This plug turns in each of a reagent dispenser's two valves. Heights are from the tube's axis, angles anticlockwise from its direction.

- Socket: a 1:5 taper, 10 mm across at zero, widening up to an 11 mm bore, 5 to 7.3 mm up, for an 8.5 × 1.5 mm O-ring.
- Pump and tube ports, up to 3.5 mm wide, face each other at zero. The bottle's is 4.5 mm down or lower.
- At 0° pump and tube connect; at 90° only pump and bottle. Half-way, all are shut.
- A 40 N spring, 8.6 mm inside, presses down at 9 mm, under a bush of 8.3 mm bore.
- The lever's socket, from 18 to 26.5 mm, narrows from 7.84 to 7.68 mm. Its flat, 2.5 mm off axis, faces 90° at the 0° setting.
- Pressure 0.2 MPa; acids, ethanol; no metal; steam at 121 °C.
- 10,000 a year.

PTFE resists the liquids and turns without grease. It can't be melt-moulded, so the plug is turned from rod, then milled.

- The 1:5 taper lets the spring take up wear: 0.1 mm off the diameter is 0.5 mm of sinking. 
- Pressure lifts the plug with at most 0.2 × 95 mm² = 19 N, so 40 N keeps it seated.
- A 3 mm cross hole joins pump and tube. A quarter turn from it, a 3 mm groove runs down to the tip and joins the pump to the room below. The groove's floor is 2.8 mm from the axis, which leaves 1.3 mm of wall to the hole.
- Hole and port take up 17.5° and 20.5° either side of their middles. Together that is under 45°, so everything is shut half-way.
- The O-ring's groove leaves 1.2 mm for the cord, a 20% squeeze.
- The 8 mm stem has a single flat, so the lever fits one way only.

The model, in CadQuery:

```python
"""Valve plug. In line, the cross hole joins pump and tube. Across, the groove joins the pump to the room under the tip, which leads to the mounted bottle."""

import cadquery as cq

SEAL_PRESS = 0.05
SEAL_DEPTH = 1.2
SEAL_W = 2
SMALL_PASSAGE = 3
DECK = 17
PLUG_D, PLUG_TAPER, PLUG_TIP, PLUG_BORE, PLUG_SEAL_Z, PLUG_SHOULDER, PLUG_STEM, PLUG_FLAT = 10, 5, 4.5, 11, 6.3, 9, 8, 2.5  # 10 across at z = 0, taper 1:5
GROOVE_W = 3
GROOVE_FLOOR = 2.8
LEVER_SOCKET = 8.5
PLUG_SINK = 1  # left under the lever, so that the spring can follow the taper as it beds in and creeps
LEVER_Z = DECK + PLUG_SINK


def seal_groove(d, z):
    """The groove of a small O-ring that seals in a bore of diameter d."""
    return (
        cq.Workplane("XY", origin=(0, 0, z - SEAL_W / 2))
        .circle(d)
        .circle(d / 2 - SEAL_DEPTH)
        .extrude(SEAL_W)
    )


def plug_radius(z, press=0):
    return (PLUG_D + press + z / PLUG_TAPER) / 2


PLUG_TOP, PLUG_LAND = LEVER_Z + LEVER_SOCKET, PLUG_SEAL_Z - SEAL_W
PLUG = [
    (plug_radius(-PLUG_TIP) - 0.3, -PLUG_TIP),
    *[(plug_radius(z, SEAL_PRESS), z) for z in (0.5 - PLUG_TIP, PLUG_LAND)],
    (plug_radius(PLUG_LAND, SEAL_PRESS), PLUG_SHOULDER),
    (PLUG_STEM / 2, PLUG_SHOULDER),
    (PLUG_STEM / 2, LEVER_Z),
    (PLUG_STEM / 2 - 0.08, PLUG_TOP - 0.4),
    (PLUG_STEM / 2 - 0.5, PLUG_TOP),
]

plug = (
    cq.Workplane("XZ")
    .polyline([(0, -PLUG_TIP), *PLUG, (0, PLUG_TOP)])
    .close()
    .revolve(360, (0, 0, 0), (0, 1, 0))
)
cross_hole = cq.Workplane("YZ").circle(SMALL_PASSAGE / 2).extrude(PLUG_D, both=True)
groove = (
    cq.Workplane("XZ", origin=(0, GROOVE_FLOOR, -PLUG_TIP))
    .slot2D(2 * PLUG_TIP + GROOVE_W, GROOVE_W, 90)
    .extrude(-PLUG_D)
)
# one flat, so that the lever fits one way only
flat = cq.Workplane("XY", origin=(0, PLUG_FLAT + PLUG_STEM / 2, LEVER_Z)).box(
    PLUG_D, PLUG_STEM, LEVER_SOCKET, centered=(True, True, False)
)

result = (
    plug.cut(seal_groove(PLUG_BORE, PLUG_SEAL_Z))
    .cut(cross_hole)
    .cut(groove)
    .cut(flat)
)
```
